A clear hood covers the camera on a rescue drone's nose. Something must seal its flange to the hull, to IP67, in salt water.

Datum: the middle of the hood, x across, y up.

- The hull's face is flat over 114 x 67 mm. The hood's flange is 91 x 62 mm with 5 mm corners.
- Stops on the hood fix the gap at 2.1 mm.
- The four screws stand at 78 x 46 mm. Nut flanges 7.5 mm across lie in the gap around them.
- The camera's carrier, 56 x 48 mm and centred, passes through the middle.
- A skirt encloses the joint, 92.6 x 62.6 mm inside.
- One end of the hood's flange, at y = 0, has a moulding gate's stub. The fitter shouldn't have to mind which way round the seal goes.
- 500 a year.

The hood is thin plastic held by four screws, so the seal has to be soft. Closed-cell sponge closes at low pressure and doesn't soak. Sheet of 3 mm in the 2.1 mm gap is squeezed by 30%.

It's a flat shape, so a steel-rule die cuts it in one stroke.

The outline is 92 x 62 mm, just inside the skirt. The window of 61 x 53 mm clears the carrier by 2.5 mm all round and leaves a band 4.5 mm wide above and below. Screw holes of 7.8 mm go round the nut flanges, so the sponge isn't pinched there and the stops can land. The flanges also locate the gasket, with 0.15 mm of play a side against 0.3 mm at the skirt.

A notch 12 mm wide and 1.5 mm deep keeps the sponge off the gate's stub. It's cut at both ends, so the gasket fits either way round.

The model, in CadQuery:

```python
"""Camera gasket."""

import cadquery as cq

CORNERS = [(-1, -1), (1, -1), (1, 1), (-1, 1)]
POD_SCREW_PITCH = (78, 46)
POD_GASKET_T = 3
POD_GASKET, POD_WINDOW, POD_GASKET_HOLE = (92, 62, 5), (61, 53, 2), 7.8
GATE_NOTCH_W, GATE_NOTCH = 12, 1.5  # room for the stub of the hood's gate, at both ends so that the gasket fits either way


def grid(pitch):
    return [(sx * pitch[0] / 2, sy * pitch[1] / 2) for sx, sy in CORNERS]


def rounded_plate(width, height, radius):
    return cq.Workplane("XY").rect(width, height).extrude(POD_GASKET_T).edges("|Z").fillet(radius)


notches = (
    cq.Workplane("XY")
    .pushPoints([(-POD_GASKET[0] / 2, 0), (POD_GASKET[0] / 2, 0)])
    .rect(2 * GATE_NOTCH, GATE_NOTCH_W)
    .extrude(POD_GASKET_T)
    .edges("|Z")
    .fillet(1)
)

gasket = (
    rounded_plate(*POD_GASKET)
    .cut(notches)
    .cut(rounded_plate(*POD_WINDOW))
    .cut(cq.Workplane("XY").pushPoints(grid(POD_SCREW_PITCH)).circle(POD_GASKET_HOLE / 2).extrude(POD_GASKET_T))
)

result = gasket
```
